The user's thumb works a dental syringe through this piece, pushing to inject and pulling to draw back.

Requirements:

- Takes a gloved thumb 25 mm across, with no sharp edges.
- Joins permanently to a stainless socket on the plunger's axis. The socket's flat end face, the datum, is 6.5 mm across, with a central spigot 3.4 mm in diameter and 1 mm long. The spigot must not stand out on the thumb's side.
- Carries 50 N along the plunger's axis in either direction, and does not yield at 75 N.
- Bears steam at 136 °C, dry heat at 180 °C and years of cleaning.
- 8,000 a year, with no dedicated forming tool.

Tube gives a closed ring with no seam and no forming tool. I part 6.5 mm lengths from 304 stainless tube, 30.5 mm outside and 27.7 mm inside, and round the edges to 0.5 mm.

The socket is silver-brazed on, which bears the sterilising heat but anneals the ring. So I size it for soft metal. Pulled with 75 N, the 6.5 x 1.4 mm section, with its rounded edges, sees 0.318 x 75 x 14.55 / 2.01 = 173 MPa. Annealed 304 yields at about 205 MPa; annealed brass would bend.

A flat milled 0.35 mm deep is 6.5 mm wide, just the socket's diameter. The 1.05 mm of wall left there hides the 1 mm spigot. The hole is 3.5 mm, so the braze has a 0.05 mm gap all round. Polishing and chroming come after brazing.

The part in FreeCAD (millimetres):

```python
"""Thumb ring, centred on the origin with its bore along z. The plunger's axis is y; the socket's end face, the datum, sits at y = 14.9."""

import FreeCAD as App
import Part
from FreeCAD import Vector

RING_D, RING_BORE, RING_W, RING_EDGE_R = 30.5, 27.7, 6.5, 0.5
SEAT_DEPTH = 0.35  # flat under the socket
RING_HOLE = 3.5

base = Vector(0, 0, -RING_W / 2)
ring = Part.makeCylinder(RING_D / 2, RING_W, base).cut(
    Part.makeCylinder(RING_BORE / 2, RING_W, base)
)
rims = [e for e in ring.Edges if isinstance(e.Curve, Part.Circle)]
ring = ring.makeFillet(RING_EDGE_R, rims)

seat = Part.makeBox(
    RING_D, RING_D / 4, 2 * RING_W,
    Vector(-RING_D / 2, RING_D / 2 - SEAT_DEPTH, -RING_W),
)
hole = Part.makeCylinder(RING_HOLE / 2, RING_D, Vector(0, 0, 0), Vector(0, 1, 0))
ring = ring.cut(seat).cut(hole)

result = ring
Part.show(result)
```
